Each of these contacts passes 25 A from a module's pin into a backplane board. Heights are in mm from the board's front face, toward the module.
1. The pin is 2.39 thick and its tip stops at 9.5.
2. A bought spring band, 2.9 outside and 6 long, makes the contact. Its middle must sit at 13.6.
3. The moulded housing has a 4.5 bore from 9 to 12, a shoulder at 12, then a 3.9 bore up to a lip at 17. The contact enters from behind and must stay put until soldered.
4. The board is 2.4 thick with a plated 3.0 hole. Solder gas must be able to escape.
5. It is plated all over, inside too.
6. Air -40 to 65 °C.
7. 72,000 a year.

72,000 a year of a small round part with a deep stepped bore, a 0.45 mm wall and a cross hole suits a sliding-head automatic lathe, which also rolls the knurl. Tellurium copper rod (C14500) cuts in short chips and conducts nearly as well as pure copper. Silver over nickel keeps the contact resistance low.

The barrel is 3.8 mm across and ends at 16.8, just under the lip. A 2.9 mm bore, 6.2 deep, holds the band on a ledge at 10.6. Below it a 2.6 mm bore runs on to 8.3, which leaves the pin's tip 1.2 mm free. The thinnest wall has 4.7 mm², so 25 A makes 5.3 A/mm² over a short length.

The collar is 4.6 mm over a fine knurl and grips the 4.5 mm bore until soldering. It stops against the shoulder at 12.

The tail is 2.7 mm thick and reaches 1.6 mm past the board. The body narrows to it between 2 and 1 mm above the board, so the hole stays open for gas. A 1 mm cross hole at the bore's foot lets the plating bath through.

The part in FreeCAD (millimetres):

```python
"""Power socket."""

import FreeCAD as App
import Part
from FreeCAD import Vector

SILO_Z = 22.5
SEAT_D = 4.5
SEAT_Z = (9, 12)
POWER_LIP_Z = SILO_Z - 5.5   # the lip lies 5.5 behind the housing's face
END_PLAY = 0.2
POWER_TIP = POWER_LIP_Z - END_PLAY
SOCKET_D, COLLAR_Z = 3.8, (9.5, SEAT_Z[1])
SOCKET_COLLAR = SEAT_D + 0.1
BORE_D = 2.9
BAND_SEAT = 6.2
PIN_BORE = 2.6
BORE_FLOOR = 8.3
MOUTH_LEAD = 0.15
VENT_D, VENT_Z = 1, BORE_FLOOR + 0.6        # lets the plating bath through the bore
TAIL_D, TAIL_L, TAIL_NECK, BREAK = 2.7, 4, (1, 2), 0.2


def turned(profile):
    """Solid of revolution about z from (radius, z) points."""
    points = [Vector(r, 0, z) for r, z in profile]
    face = Part.Face(Part.makePolygon(points + points[:1]))
    return face.revolve(Vector(0, 0, 0), Vector(0, 0, 1), 360)


def socket_profile(tip, collar=SOCKET_COLLAR / 2):
    """(radius, z) from the mouth down to behind the collar."""
    r = SOCKET_D / 2
    return [(r - BREAK / 2, tip), (r, tip - BREAK / 2), (r, COLLAR_Z[1]), (collar - BREAK / 2, COLLAR_Z[1]),
            (collar, COLLAR_Z[1] - 2 * BREAK), (collar, COLLAR_Z[0]), (r, COLLAR_Z[0])]


def tail_profile():
    """(radius, z) from the neck, which stands clear of the board and leaves the hole open, to the solder tail's end."""
    r = TAIL_D / 2
    return [(SOCKET_D / 2, TAIL_NECK[1]), (r, TAIL_NECK[0]), (r, BREAK - TAIL_L), (r - BREAK, -TAIL_L), (0, -TAIL_L)]


def socket_body(tip, rear):
    # the crown band stands on the counterbore's ledge, and the pin runs on past it
    ledge = tip - BAND_SEAT
    bore = [(0, BORE_FLOOR), (PIN_BORE / 2, BORE_FLOOR), (PIN_BORE / 2, ledge), (BORE_D / 2, ledge),
            (BORE_D / 2, tip - MOUTH_LEAD), (BORE_D / 2 + MOUTH_LEAD, tip)]
    return turned([*bore, *socket_profile(tip), *rear])


tip = POWER_TIP

# pressed into the housing and soldered through the board
vent = Part.makeCylinder(VENT_D / 2, SOCKET_D, Vector(0, 0, VENT_Z), Vector(1, 0, 0))
result = socket_body(tip, tail_profile()).cut(vent)
Part.show(result)
```
